- The front foot of a removable upper frame on a robot. It stands across two rails of the lower frame and carries two posts.
- Datum: the middle of its underside, which rests on the tops of the rails.
- Rails: 22 mm round tubes running fore and aft, axes 165 mm to each side. An M6 bolt passes vertically through each rail and this part, and must be tightened fully.
- Posts: 22 mm round steel tubes, upright, axes 125 mm to each side, permanently joined on top.
- Load: up to 250 N down or up from each post.
- A battery stands 25 mm behind the part's centre plane.
- One a year; dry indoor use.

Each post lands 40 mm inboard of its bolt, so the bar works in bending: 250 N × 40 mm = 10 N m. Rectangular steel tube, 30 x 20 mm with a 1.5 mm wall, has a section modulus of about 840 mm³ lying flat. The stress is 12 MPa.

The 30 mm width gives a 22 mm post room for a weld all round. The bar reaches 15 mm behind its centre plane and so leaves 10 mm to the battery.

It is sawn to 352 mm, which ends it flush with the outer sides of the rails. S235 welds to the posts.

A bolt tightened on hollow tube would squash it. The two holes are therefore 10 mm, not M6 clearance, and take a welded steel sleeve each, which carries the clamping force in place of the walls.

CAD program (FreeCAD, mm):

```python
"""Foot bar."""

import FreeCAD as App
import Part
from FreeCAD import Vector

TUBE_D = 22
TUBE_WALL = 1.5
SLEEVE_D = 10  # welded in wherever a bolt crosses a tube
RAIL_X = 165
FOOT_W, FOOT_H = 30, 20  # the tube's width and height, lying flat
TUBE_R = TUBE_D / 2
Z = Vector(0, 0, 1)

FOOT_HALF = RAIL_X + TUBE_R


def rounded_bar(width, height, radius):
    """A full-length bar along x, centred in the tube's section, with its long edges rounded."""
    length = 2 * FOOT_HALF
    box = Part.makeBox(length, width, height, Vector(-FOOT_HALF, -width / 2, (FOOT_H - height) / 2))
    return box.makeFillet(radius, [e for e in box.Edges if abs(e.Length - length) < 1e-6])


FOOT_HOLES = [Part.makeCylinder(SLEEVE_D / 2, FOOT_H, Vector(s * RAIL_X, 0, FOOT_H), -Z) for s in (-1, 1)]

bar = rounded_bar(FOOT_W, FOOT_H, 2 * TUBE_WALL)
bar = bar.cut(rounded_bar(FOOT_W - 2 * TUBE_WALL, FOOT_H - 2 * TUBE_WALL, TUBE_WALL))
for hole in FOOT_HOLES:
    bar = bar.cut(hole)

result = bar
Part.show(result)
```
